This sheet is one of 170 in the core of a servo motor's rotor, 59.5 mm long in all, which turns at 3,000 rpm. The core sits on a 24.04 mm shaft and carries ten magnets, flat underneath, 11 mm wide, 3 mm thick in the middle and 1.9 mm at the edges, whose crowns must lie at radius 22; it closes the magnetic path between them. The magnets are glued on and bound, but have to be spaced evenly and held against a peak torque of 7.2 N m even if the glue lets go. With 20,000 motors a year, 3.4 million sheets are needed.

The core must conduct flux between neighbouring poles, so it is electrical steel. At this number it is stamped, 0.35 mm thick, in a progressive die.

Ten flats at radius 19 put the 3 mm magnets' crowns at radius 22. Between neighbours a nib rises to radius 20.5. The pocket between nibs is 11.1 mm wide, so the nibs space the magnets without a jig. They cover about 0.7 mm of each magnet's edge. At peak torque a magnet pushes with 7.2 / 10 / 0.02 = 36 N on some 43 mm² of nibs, under 1 MPa.

The bore is 24 mm, 0.04 mm tight on the shaft. Under the magnets 7 mm of steel remains. Two 2 mm holes at radius 15 take pins that line up the nibs while the core is stacked and welded. They lie under the middle of a magnet, where little flux runs round the core.

The model, in FreeCAD:

```python
"""Rotor lamination 80. The sheets are stacked on a mandrel and two pins, which line up their nibs, and are welded into one pack."""

from math import cos, radians, sin, sqrt

import FreeCAD as App
import Part
from FreeCAD import Vector

POLES = 10
SHEET = 0.35

# Rotor
core_d = 24
flat_r, nib_r = 19, 20.5
stacking_r, stacking_d = 15, 2
magnet_width = 11


def polar(radius, angle):
    return radius * cos(radians(angle)), radius * sin(radians(angle))


def rotor_outline():
    """Ten flats for the magnets, with a nib between neighbours that spaces them and carries their torque."""
    pitch = 360 / POLES
    side = (magnet_width + 0.1) / 2
    nib_x = sqrt(nib_r**2 - side**2)
    seat = [Vector(nib_x, -side), Vector(flat_r, -side), Vector(flat_r, side), Vector(nib_x, side)]
    edges = []
    for k in range(POLES):
        turn = App.Rotation(Vector(0, 0, 1), k * pitch)
        following = App.Rotation(Vector(0, 0, 1), (k + 1) * pitch)
        points = [turn.multVec(p) for p in seat]
        edges += [Part.LineSegment(a, b).toShape() for a, b in zip(points, points[1:])]
        nib = Vector(*polar(nib_r, (k + 0.5) * pitch), 0)
        edges.append(Part.Arc(points[-1], nib, following.multVec(seat[0])).toShape())
    return Part.Face(Part.Wire(edges))


lamination = rotor_outline().extrude(Vector(0, 0, SHEET))
holes = [Part.makeCylinder(core_d / 2, SHEET)]
for x in (stacking_r, -stacking_r):
    holes.append(Part.makeCylinder(stacking_d / 2, SHEET, Vector(x, 0, 0)))

result = lamination.cut(holes)
Part.show(result)
```
